A toothed nylon strap on a skate boot, 15 mm wide, must be held against 200 N by a catch that turns on a 4 mm steel pin, 8.8 mm above the boot's pad. The strap's face is 3.8 mm above the pad with teeth 1.1 mm high at 3 mm pitch, and the tooth to be held has its upright side 10.5 mm behind the pin's axis and pushes toward the pin. Beyond 5.9 mm from the strap's middle, on one side, a return spring is coiled on the same pin, and a nylon thumb tab must be anchored to the catch; wet and grit reach it, and 50,000 are needed a year.

The pull acts about 4.5 mm below the pin's axis and turns the catch downward, so the harder the strap pulls, the deeper the lip sits. The spring only has to bring it there.

It is one leaf of 420 stainless, 0.8 mm thick, stamped and curled in a progressive die, then hardened and passivated. I estimate up to 650 MPa of bending in the leaf, still to be tested. Mild steel would yield at that; hardened 420 bears about twice as much.

The lip is as wide as the strap, 15 mm, so the tooth is loaded over its full width. It stands upright for 1.8 mm, more than the tooth's height, then bends into the leaf on a 1.2 mm radius, gentle enough for this steel. The other end curls 300 degrees round the pin with a 4.25 mm bore. This knuckle is only 11 mm wide and leaves the spring its place. A 3 mm hole in the leaf anchors the thumb tab.

The model, in CadQuery:

```python
"""Pawl."""

from math import acos, atan2, cos, radians, sin
import cadquery as cq

PIN_BORE = 4.25
PAWL_Y = 8.8
STRAP_W = 15
STRAP_T = 1.6
STRAP_Y = 3
CATCH_X = 10.5
WIRE = 0.8
COIL_Z = -6.3
PAWL_T, LIP, LIP_R, PAWL_KEY = 0.8, 1.8, 1.2, 3  # the steel pawl lies inside the release tab, which is keyed through a hole in it
KNUCKLE_W, CURL = -2 * (COIL_Z + WIRE), 300  # the pawl's knuckle ends beside the spring


def pawl_leaf():
    """Middle of the pawl's flat on its outer face (z inward, y to the knuckle), the flat's length, and the angle of the lip's bend."""
    pin, knee = cq.Vector(0, PAWL_Y, 0), cq.Vector(CATCH_X - PAWL_T - LIP_R, STRAP_Y + STRAP_T / 2 + LIP, 0)
    turn = acos((PIN_BORE / 2 - LIP_R) / (knee - pin).Length) - atan2(pin.y - knee.y, knee.x)
    out = cq.Vector(cos(turn), sin(turn), 0)
    start, end = knee + out * (LIP_R + PAWL_T), pin + out * (PIN_BORE / 2 + PAWL_T)
    return cq.Plane((start + end) * 0.5, xDir=(0, 0, 1), normal=out * -1), (end - start).Length, turn


def make_pawl():
    """A steel leaf: its lip, as wide as the strap, stands behind a tooth, and its knuckle is curled round the pin."""
    leaf, length, turn = pawl_leaf()
    curl = radians(CURL)
    lip_y = STRAP_Y + STRAP_T / 2
    lip_outer, pin_outer = LIP_R + PAWL_T, PIN_BORE / 2 + PAWL_T

    def knee(radius, angle):
        return CATCH_X - lip_outer + radius * cos(angle), lip_y + LIP + radius * sin(angle)

    def pin(radius, angle):
        return radius * cos(angle), PAWL_Y + radius * sin(angle)

    pawl = (
        cq.Workplane("XY")
        .moveTo(CATCH_X, lip_y)
        .lineTo(CATCH_X, lip_y + LIP)
        .threePointArc(knee(lip_outer, turn / 2), knee(lip_outer, turn))
        .lineTo(*pin(pin_outer, turn))
        .threePointArc(pin(pin_outer, turn + curl / 2), pin(pin_outer, turn + curl))
        .lineTo(*pin(PIN_BORE / 2, turn + curl))
        .threePointArc(pin(PIN_BORE / 2, turn + curl / 2), pin(PIN_BORE / 2, turn))
        .lineTo(*knee(LIP_R, turn))
        .threePointArc(knee(LIP_R, turn / 2), knee(LIP_R, 0))
        .lineTo(CATCH_X - PAWL_T, lip_y)
        .close()
        .extrude(STRAP_W / 2, both=True)
    )
    openings = (
        cq.Sketch()
        .push([(side * (KNUCKLE_W + length) / 2, length) for side in (-1, 1)])
        .rect(length, 2 * length)
        .reset()
        .vertices()
        .fillet(PAWL_T / 2)
        .reset()
        .circle(PAWL_KEY / 2)
    )
    return pawl.cut(cq.Workplane(leaf).placeSketch(openings).extrude(2 * PIN_BORE))


result = make_pawl()
```
